This fitting holds a drone's landing leg to the frame; 400 a year. Datum: where the leg's axis meets the roof plate's underside, x outward, y fore and aft, z up.

The leg is a carbon tube, 22 × 20, running down and outward at 22° from vertical. Its top lies 12.8 mm down the axis, and 10 mm below that a 4.3 mm hole crosses it along y. It must not turn or pull out, yet must be replaceable.

Four M4 bolts come down through the roof at x = −20 and −2, y = ±22. They thread into two bars, 12 mm wide and centred on y = ±22, whose tops are at z = −5 and which end at x = 4.7.

Battery packs, when swollen, fill the space inboard of x = −19 below z = −21. A sheet at x = −15 is cut away for 59 mm of width, down to z = −27. A hard landing pushes up with 930 N, 341 mm down the axis.

The leg brings about 114 N m to its top end: 930 N × sin 22° × 328 mm. It sits in a 27 mm barrel, bored 22.05 and about 29 mm deep. Around the leg's top that is 106 MPa on the plain ring, well within 6061.

A 5 mm flange just fills the gap between roof and bars, so the bolts clamp all three together. It is 44 × 54 mm. Its inner edge presses on the bars and the outer bolts hold against it, with about 2.9 kN each: 930 × 154.7 / 25 / 2.

The pedestal between flange and barrel is 30 mm wide and passes between the bars with 1 mm a side. The clamp's slit and M3 screw sit in a lug on the inboard side, which stays inside the sheet's cut-out. An M4 bolt crosses barrel and leg, with a flat spot face for head and nut. It sets the leg's angle and keeps it in if the clamp slackens.

It is milled upright first, then in soft jaws cut to the 22°.

The part in CadQuery (millimetres):

```python
"""Leg socket."""

import math
import cadquery as cq

ARM_Z = 370  # the plane of the four arms
M3_CLEAR, M4_CLEAR = 3.4, 4.5
LEAD_IN = 0.5
SLIT = 1.2
SAW_D = 40  # the slits run out on this diameter
BELLY = -32
PAD_H = 3
CLAMP_PLAY = 0.05
LUG_W = 12
LUG_BLEND = 6.2
SHEET_T = 2  # roof
ROOF_Z = ARM_Z + BELLY - PAD_H - SHEET_T  # underside of the roof
SPLAY = 22
FOAM_D = 34
LEG_D = 22
LEG_L = 303
SKID_Z = FOAM_D / 2
TEE_H = 25
LEG_SEAT = (ROOF_Z - SKID_Z) / math.cos(math.radians(SPLAY)) - TEE_H - LEG_L
BARREL_D, BARREL_L, SHOULDER, RIB, RIB_PINCH, RIB_SLIT = 27, 42, 10, -22.5, (-18.5, 36), (-28, 32)
LEG_CROSS, CROSS_HOLE, CROSS_SEAT = 10, 4.3, (9, 0.8)  # an M4 bolt through both walls, this far from the leg's top, clocks the skid and keeps the leg in
FLANGE_X, FLANGE_W, FLANGE_T, FLANGE_R = (-27, 17), 54, 5, 5
PEDESTAL_X, PEDESTAL_W = (-20, 30), 30
SPAR_Y = 22
LEG_BOLTS = [(x, y) for x in (-20, -2) for y in (-SPAR_Y, SPAR_Y)]


def span(limits, width, radius, top, depth):
    """A plate with rounded corners, from its top down."""
    return (
        cq.Workplane("XY", origin=(sum(limits) / 2, 0, top))
        .rect(limits[1] - limits[0], width)
        .extrude(-depth)
        .edges("|Z")
        .fillet(radius)
    )


def splayed(body):
    """Lean an upright body so that its z runs up the leg."""
    return body.rotate((0, 0, 0), (0, 1, 0), -SPLAY)


bore = (LEG_D + CLAMP_PLAY) / 2

# the barrel, upright: a round section with a pinch lug toward -x
barrel = (
    cq.Workplane("XY", origin=(0, 0, -BARREL_L))
    .circle(BARREL_D / 2)
    .extrude(BARREL_L - SHOULDER)
    .union(
        cq.Workplane("XY", origin=(RIB / 2, 0, -BARREL_L))
        .rect(abs(RIB), LUG_W)
        .extrude(BARREL_L - SHOULDER)
    )
    .edges("|Z")
    .edges(cq.selectors.BoxSelector((RIB + 1, -LUG_W, -BARREL_L), (-1, LUG_W, 0)))
    .fillet(LUG_BLEND)
)
barrel = barrel.cut(
    cq.Workplane("XZ")
    .polyline([(0, -LEG_SEAT), (bore, -LEG_SEAT), (bore, LEAD_IN - BARREL_L), (bore + LEAD_IN, -BARREL_L), (0, -BARREL_L)])
    .close()
    .revolve(360, (0, 0), (0, 1))
)
barrel = barrel.cut(
    cq.Workplane("XZ")
    .center(RIB_SLIT[0], -RIB_SLIT[1] - SAW_D / 2)
    .slot2D(2 * SAW_D, SAW_D, 90)
    .extrude(SLIT / 2, both=True)
)
pinch = cq.Workplane("XZ", origin=(RIB_PINCH[0], 0, -RIB_PINCH[1]))
barrel = barrel.cut(pinch.circle(M3_CLEAR / 2).extrude(LUG_W))
barrel = barrel.cut(pinch.circle(3 / 2).extrude(-LUG_W))

# the cross bolt, with a spot face for its head and one for its nut
cross_z = -LEG_SEAT - LEG_CROSS
barrel = barrel.cut(
    cq.Workplane("XZ", origin=(0, 0, cross_z)).circle(CROSS_HOLE / 2).extrude(BARREL_D, both=True)
)
for way in (-1, 1):
    barrel = barrel.cut(
        cq.Workplane("XZ", origin=(0, -way * (BARREL_D / 2 - CROSS_SEAT[1]), cross_z))
        .circle(CROSS_SEAT[0] / 2)
        .extrude(way * BARREL_D / 2)
    )

# the flange and its pedestal end at the barrel's shoulder
above_shoulder = cq.Workplane("XY", origin=(0, 0, -SHOULDER)).rect(200, 200).extrude(100)
socket = (
    span(PEDESTAL_X, PEDESTAL_W, FLANGE_R, -FLANGE_T, BARREL_L)
    .union(span(FLANGE_X, FLANGE_W, FLANGE_R, 0, FLANGE_T))
    .intersect(splayed(above_shoulder))
    .cut(cq.Workplane("XY").pushPoints(LEG_BOLTS).circle(M4_CLEAR / 2).extrude(-FLANGE_T))
    .union(splayed(barrel))
)

result = socket
```
